- Covers the top of a camera drone's nose, over the satellite antenna; visible, and handled every day.
- Datum: x from the mid-plane, y towards the tail, z from the ground.
- The outside continues the body's egg: half-axes 49.5 x 84 x 49.5 mm about (0, 0, 64).
- Lower edge meets the neighbours at z = 72.8 - 0.08y. Rear edge meets a removable shell at y = -12.5 - 0.7(z - 73.8).
- The frame below has three 1.9 mm clear holes, at (0, -70) and (±33, -40), in faces at z = 70.1. Screws of 1.7 mm can come up through them, reaching 6.8 mm above the face at the front hole and 4.4 mm at the other two.
- The antenna's top is at z = 92, 25 mm square, centred at y = -36.
- Dry weather, 0 to 40 °C. 30,000 a year.

The antenna has to see the sky through this cover, which rules out metal. PC-ABS lets the signal pass, takes knocks and comes out of a polished mould with its finished surface.

The skin is 1.5 mm thick all over and follows the egg. Both edges are cut along the given planes, so the gaps to the neighbours stay even. No screw shows outside: the fastening comes from below. Three 4 mm bosses hang down to the frame's faces at z = 70.1, each with a cored hole 8 mm deep for a thread-forming screw. The shortest grip is 4.4 mm with the screw's point, about two and a half times its diameter.

The bosses stand well inside the curved skin, so a 1 mm rib ties each one to the skin on its outward side. Bosses and ribs thicken slightly towards the skin, which is the draft they need to leave their mould.

Each boss with its rib is a separate moulding, of the same PC-ABS. Above its hole the boss is solid; moulded with the 1.5 mm skin it would meet it 4.4 mm thick, and its rib up to 1.3 mm thick. About 0.9 mm is the usual limit behind a visible face, so the polished surface would sink over them. Instead each stands on a foot 1 mm thick and 10 mm wide that follows the inside of the skin, and is glued in with a 0.1 mm layer of two-part acrylic adhesive. The layer stops 1 mm short of the foot's edges, which leaves room for what squeezes out. A jig holds the three by their holes, at the frame's spacing and level, until the glue has set. The program builds the skin and the three bosses each by itself, as they are moulded, and then joins them by the glue into one part.

Rib and foot start 1 mm above the height of the shell's lower edge at the screw: at z = 79.4 in front and 77.0 at the sides. The edge rises towards the nose, to 79.1 where the front rib ends; a start at 78.9 would leave that rib hanging 0.2 mm into the gap.

CAD program (build123d, mm):

```python
"""Front shell."""

import math
from functools import cache
from build123d import *

FAR = 120  # beyond the body
WALL = 1.5
PILOT_D = 1.35
BOSS_D = 4
PILOT_L = 7
NOSE_PILOT_L = 8
EGG_R, EGG_HALF, EGG_Z = 49.5, 84, 64
SEAM_Z, SEAM_SLOPE = 72.8, 0.08  # the top shells' rim, which rises towards the nose
TAIL_Y = 45
TAIL_RISE = 0.3
SPLIT_Y, SPLIT_LEAN = -12.5, 0.7  # seam between front and rear shell
BRIDGE_Z = 68.6
BRIDGE_TOP = BRIDGE_Z + WALL
NOSE_SCREWS = [(0, -70), (33, -40), (-33, -40)]
FOOT_W, FOOT_T, GLUE, GLUE_EDGE = 10, 1, 0.1, 1  # each boss's foot, the glue between it and the skin, and how far that stops inside the foot's edges


def tan(degrees):
    return math.tan(math.radians(degrees))


def outline(corners, z=0):
    """A closed wire through corners (u, v) or (u, v, radius)."""
    spots, ends = [Vector(c[0], c[1], z) for c in corners], []
    for k, (corner, here) in enumerate(zip(corners, spots)):
        back, on = (spots[k - 1] - here).normalized(), (spots[(k + 1) % len(spots)] - here).normalized()
        radius, half = corner[2] if len(corner) > 2 else 0, math.radians(back.get_angle(on)) / 2
        crown = here + (back + on).normalized() * (radius / math.sin(half) - radius) if radius else None
        ends.append((here + back * (radius / math.tan(half)), crown, here + on * (radius / math.tan(half))))
    edges = []
    for k, (start, crown, end) in enumerate(ends):
        if (start - ends[k - 1][2]).length > 1e-6:
            edges.append(Edge.make_line(ends[k - 1][2], start))
        if crown is not None:
            edges.append(Edge.make_three_point_arc(start, crown, end))
    return Wire(edges)


def inset(corners, by):
    """The corners of the outline that lies so far inside."""
    spots = [Vector(c[0], c[1]) for c in corners]
    hand = math.copysign(1, sum(a.cross(b).Z for a, b in zip(spots, spots[1:] + spots[:1])))
    moved = []
    for k, (corner, here) in enumerate(zip(corners, spots)):
        a, b = (here - spots[k - 1]).normalized(), (spots[(k + 1) % len(spots)] - here).normalized()
        spot = here + Vector(-a.Y - b.Y, a.X + b.X) * (hand * by / (1 + a.dot(b)))
        radius = max(corner[2] - by * math.copysign(1, hand * a.cross(b).Z), 0.2) if len(corner) > 2 and corner[2] else 0
        moved.append((spot.X, spot.Y, radius))
    return moved


def oblong(u0, u1, v0, v1, radius=0):
    return [(u0, v0, radius), (u1, v0, radius), (u1, v1, radius), (u0, v1, radius)]


def prism(corners, start, end, draft=0, on=Plane.XY):
    """The outline drawn from start to end along the plane's normal; it narrows by the draft on its way."""
    if not draft:
        return Solid.extrude(Face(on * outline(corners, start)), on.z_dir * (end - start))
    return Solid.make_loft([on * outline(corners, start), on * outline(inset(corners, abs(end - start) * tan(draft)), end)], True)


def peg(u, v, d, start, end, draft=0, on=Plane.XY):
    """A round boss, pin or hole from start to end; it narrows by the draft on its way."""
    high, foot = abs(end - start), Plane(on.from_local_coords((u, v, start)), on.x_dir, on.z_dir * math.copysign(1, end - start))
    return Solid.make_cone(d / 2, d / 2 - high * tan(draft), high, foot) if draft else Solid.make_cylinder(d / 2, high, foot)


def pilot(x, y, z, way, d=PILOT_D, deep=PILOT_L):
    """The cored hole of a thread-forming screw, from z upward (1) or downward (-1)."""
    return peg(x, y, d + 0.05, z, z + way * deep, 0.55)


def across(profile, half=FAR):
    """A side view (y, z) drawn through the whole body."""
    return prism(profile, -half, half, on=Plane.YZ)


def seam(y):
    return SEAM_Z - SEAM_SLOPE * y


@cache
def egg(depth=0, joint=-1):
    """The egg, or a skin so deep inside it; the joint of its face lies below (-1) or above (1)."""
    r, half = EGG_R - depth, EGG_HALF - depth
    ball = Solid.make_sphere(1, Plane((0, 0, 0), (0, 0, joint), (0, 1, 0)))
    return ball.transform_geometry(Matrix([[r, 0, 0, 0], [0, half, 0, 0], [0, 0, r, EGG_Z], [0, 0, 0, 1]]))


def over_seam(up=0):
    corner = seam(TAIL_Y) + up
    return across([(-FAR, seam(-FAR) + up), (TAIL_Y, corner), (FAR, corner + TAIL_RISE * (FAR - TAIL_Y)), (FAR, 2 * FAR), (-FAR, 2 * FAR)])


def ahead_of_split(back=0):
    return across([(-2 * FAR, 0), *((SPLIT_Y + back - SPLIT_LEAN * (z - seam(SPLIT_Y)), z) for z in (0, 1.5 * FAR)), (-2 * FAR, 1.5 * FAR)])


with BuildPart() as shell:
    add(egg())
    add(egg(WALL), mode=Mode.SUBTRACT)
    add([over_seam() & ahead_of_split()], mode=Mode.INTERSECT)

bosses, joints = [], []  # separate mouldings, glued in, so that the visible skin doesn't sink over them
for x, y in NOSE_SCREWS:
    outward = Pos(x, y) * Rot(0, 0, math.degrees(math.atan2(y / EGG_HALF ** 2, x / EGG_R ** 2)))
    low = seam(y) + 1  # clears the rim, which rises towards the nose
    rib = outward * prism(oblong(0, 15, -0.5, 0.5), low, FAR, -0.6)
    foot = outward * prism(oblong(-FOOT_W / 2, 15, -FOOT_W / 2, FOOT_W / 2), low, FAR, -0.6)
    with BuildPart() as boss:
        add((foot & egg(WALL + GLUE)) - egg(WALL + GLUE + FOOT_T))
        add([part & egg(WALL + GLUE + FOOT_T / 2) for part in (peg(x, y, BOSS_D, BRIDGE_TOP, FAR, -0.6), rib)])
        add(pilot(x, y, BRIDGE_TOP, 1, deep=NOSE_PILOT_L), mode=Mode.SUBTRACT)
    bosses.append(boss.part)
    half = FOOT_W / 2 - GLUE_EDGE
    glue = outward * prism(oblong(-half, 15, -half, half), low + GLUE_EDGE, FAR)
    joints.append((glue & egg(WALL / 2)) - egg(WALL + GLUE + FOOT_T / 2))  # drawn into skin and foot, so that it joins them

with BuildPart() as cover:
    add(shell.part)
    add(joints)
    add(bosses)

result = cover.part
```
